This part turns the rotor of a six-port valve by 60 degrees and passes on the spring force that seals it, 1.3 kN. Some are turned by a knob, some by a geared motor that can push 3 N m against the stop. One pattern should do for both; 500 a year.

Along the axis, from the valve's mounting face: a 6 mm bronze bore guides it, and a thrust bearing, 19 mm outside, ends at 19.5. The rotor's back is at 25.5; it is driven by two 2.5 mm pins, 6.2 mm off the axis and 150 degrees apart. The housing's bore is 20.5. A fixed 3 mm stop pin at 22.5 reaches in to 6.5 mm from the axis. Half way through the turn, seen from the rotor, the two driving pins stand 90 and 240 degrees anticlockwise from it.

Outside, the knob needs a 2.5 mm cross pin at -12, in line with the stop pin half way through the turn; the coupling has a 6 mm bore and a set screw at -8. Solvent may seep in.

Seeping solvent and 3 N m on a thin shaft suggest a hardenable stainless steel, 420, turned from bar bought hardened and tempered, milled, drilled and passivated. Left soft, this steel resists rust poorly.

Shaft and disc are one piece. The shaft is 5.95 mm to run in the 6 mm bores. The disc is 20 mm across, which covers the thrust bearing and clears the housing, and it fills the 6 mm between bearing and rotor.

A notch in the disc's rim has walls 60 degrees apart, each set back by the stop pin's radius, so the pin itself ends the turn at both sides. Two 2.48 mm holes hold the rotor's pins by a press fit.

The outer end has both a flat, 10 mm long, for the set screw and a cross hole for the knob's pin. The motor's torque enters at the set screw and passes the flatted section, which still holds a circle of 5.5 mm: 3,000 N mm over 32 mm³ gives about 95 MPa in shear, which this steel bears. The cross hole lies farther out and sees only the knob's torque.

The part in FreeCAD (millimetres):

```python
"""Valve stem."""

import math
import FreeCAD as App
import Part
from FreeCAD import Vector

X = Vector(1, 0, 0)
Z = Vector(0, 0, 1)
PRESS = 0.02
STEM_D, STEM_OUT, STEM_FLAT, STEM_FLAT_L, DISC_D, DISC_Z, DISC_T = 6, 16, 2.5, 10, 20, 19.5, 6
ROTOR_PIN = 6.2
ROTOR_PIN_D = 2.5
ROTOR_PIN_ANGLES = (90, 240)
CROSS_PIN = 2.5
CROSS_PIN_Z = -12
VALVE_TURN = 60
STOP_PIN = 3


def block(x0, x1, y0, y1, z0, z1):
    return Part.makeBox(x1 - x0, y1 - y0, z1 - z0, Vector(x0, y0, z0))


def rods(d, spots, way, length):
    return [Part.makeCylinder(d / 2, length, s, way) for s in spots]


def turned(*profile):
    """Revolves the corners (diameter, z) about z."""
    points = [Vector(d / 2, 0, z) for d, z in profile]
    half = Part.Face(Part.makePolygon(points + points[:1]))
    return half.revolve(Vector(0, 0, 0), Z, 360)


ROTOR_PINS = [App.Rotation(Z, angle).multVec(X * ROTOR_PIN) for angle in ROTOR_PIN_ANGLES]
STEM_PROFILE = [(STEM_D - 1.05, -STEM_OUT), (STEM_D - 0.05, 0.5 - STEM_OUT), (STEM_D - 0.05, DISC_Z), (DISC_D, DISC_Z), (DISC_D, DISC_Z + DISC_T - 0.3), (DISC_D - 0.6, DISC_Z + DISC_T)]


def make_valve_stem():
    half = math.radians(VALVE_TURN / 2)
    wall = lambda x: x * math.tan(half) + STOP_PIN / 2 / math.cos(half)
    stem = turned(*STEM_PROFILE, (0, DISC_Z + DISC_T), (0, -STEM_OUT))

    corners = [(4, -wall(4)), (12, -wall(12)), (12, wall(12)), (4, wall(4))]
    points = [Vector(x, y, DISC_Z) for x, y in corners]
    notch = Part.Face(Part.makePolygon(points + points[:1])).extrude(Z * DISC_T)
    inner = [e for e in notch.Edges if e.BoundBox.ZLength > DISC_T / 2 and e.CenterOfMass.x < 5]
    notch = notch.makeFillet(1.6, inner)

    cuts = [notch]
    cuts += rods(ROTOR_PIN_D - PRESS, [p + Z * DISC_Z for p in ROTOR_PINS], Z, DISC_T)
    cuts.append(block(STEM_FLAT, STEM_D, -STEM_D, STEM_D, -STEM_OUT, STEM_FLAT_L - STEM_OUT))
    cuts += rods(CROSS_PIN, [Vector(STEM_D, 0, CROSS_PIN_Z)], Vector(-1, 0, 0), 2 * STEM_D)
    for tool in cuts:
        stem = stem.cut(tool)
    return stem.removeSplitter()


result = make_valve_stem()
Part.show(result)
```
